Design the conductor of a screw terminal that joins a transformer's lead to the fitter's wire. Origin: the screw's axis (y = 0, outward positive) on the housing's floor (z = 0).
- Current 26.25 A, continuous.
- An M4 screw stands on it at z 11. Its head is trapped, so the tip stays at that height.
- A steel cage, 10 mm long and 6.4 mm wide inside with 1 mm corner radii, is lifted by the screw. It presses the wire up against this part with 2.2 kN, and must close to 0.15 mm without a wire.
- The opened cage needs a metal rest at z 2.
- The screwdriver pushes down with 60 N.
- The lead, 6 mm², is soldered below the floor, which is open from y 2.15 over a width of 9.2 mm. The cage's apron passes at y 6.
- The housing's room is 10.6 mm wide.
- A flat tab, 9.6 mm wide, is welded to the part's back. It latches the part in the housing against a pull of 80 N on the wire.
- The terminal's cover reaches in from the front. Its slot for the jaw and the lug's neck is 6.4 mm wide and ends at y 8.15.
- 140,000 a year.

One strip does all the jobs if it is folded into a U. The upper leg is the jaw, the lower leg lies on the floor, and its end turns down as the solder lug. The screwdriver's push ends in the floor, and the opened cage lands on the lower leg. A progressive die suits the quantity.

The strip is 2 mm CuCr1Zr, which conducts well and yields only at about 400 MPa. The jaw is 5.4 mm wide, so it clears the cage's corner radii when shut. That leaves 10.8 mm², or 2.4 A/mm². The 60 N push bends it with 60 × 5.25 / 3.6 = 88 MPa. Under 2.2 kN I estimate 365 MPa where it overhangs the screw, which is close to the limit and must be tested.

The back is 10.4 mm wide. The lug is 8.4 mm wide with a 3.8 mm eye for the lead, and stays 0.25 mm behind the apron.

CAD program (build123d, mm):

```python
"""Current bar. The jaw turns down behind the cage, runs forward under it on the housing's floor, and ends in the solder lug.

In this program the screw's axis is at y 29.5 and the housing's floor at z 2."""

from build123d import *

NOSE_Y = 44.3
SCREW_Y = 29.5
CAGE_L = 10
CAGE_T = 2
CAGE_R = 1
WIRE_ROOM = 5
CAGE_PLAY = 0.25
FLOOR_Z = 2
BAR_W, BAR_T, BAR_R, JAW_W, NECK_W = 10.4, 2, 1.6, 5.4, 6
LUG_W, LUG_Z, EYE_Z, EYE_D = 8.4, -13.5, -9.5, 3.8


def strip(points, thickness, radius):
    """The section of a bent strip, from the corners of its middle line."""
    with BuildSketch() as section:
        with BuildLine():
            FilletPolyline(*points, radius=radius + thickness / 2)
        trace(line_width=thickness)
    return section.sketch


def span(x0, x1, y0, y1):
    """A rectangle between two x and two y."""
    with BuildSketch() as area:
        with Locations(((x0 + x1) / 2, (y0 + y1) / 2)):
            Rectangle(abs(x1 - x0), abs(y1 - y0))
    return area.sketch


def band(width, y0, y1):
    return span(-width / 2, width / 2, y0, y1)


CAGE_Z = FLOOR_Z + BAR_T
CAGE_BACK = SCREW_Y - CAGE_L / 2 - CAGE_PLAY
APRON_Y = SCREW_Y + CAGE_L / 2 + CAGE_R + CAGE_T / 2
THROAT_Y, LUG_Y = APRON_Y + CAGE_T / 2 + CAGE_PLAY, APRON_Y - (CAGE_T + BAR_T) / 2 - CAGE_PLAY
BAR_TOP, BAR_BACK, FLOOR_END = CAGE_Z + CAGE_T + WIRE_ROOM + BAR_T, CAGE_BACK - BAR_R - BAR_T, LUG_Y - BAR_T / 2 - BAR_R
BAR_PATH = [(THROAT_Y - CAGE_PLAY, BAR_TOP - BAR_T / 2), (BAR_BACK + BAR_T / 2, BAR_TOP - BAR_T / 2),
            (BAR_BACK + BAR_T / 2, FLOOR_Z + BAR_T / 2), (LUG_Y, FLOOR_Z + BAR_T / 2), (LUG_Y, LUG_Z)]

with BuildPart() as bar:
    with BuildSketch(Plane.YZ):
        add(strip(BAR_PATH, BAR_T, BAR_R))
    extrude(amount=BAR_W / 2, both=True)
    for y, low, high, width in ((CAGE_BACK, CAGE_Z + 1, BAR_TOP, JAW_W), (FLOOR_END, LUG_Z, CAGE_Z, LUG_W), (FLOOR_END, 2 * EYE_Z - LUG_Z, CAGE_Z, NECK_W)):
        with BuildSketch(Plane.XZ.offset(-y)):
            add(band(2 * BAR_W, low, high))
            add(band(width, low, high), mode=Mode.SUBTRACT)
        extrude(amount=NOSE_Y - y, dir=(0, 1, 0), mode=Mode.SUBTRACT)
    with Locations(Plane.XZ.offset(-LUG_Y)):
        with Locations((0, EYE_Z)):
            Cylinder(EYE_D / 2, 2 * BAR_T, mode=Mode.SUBTRACT)

result = bar.part
```
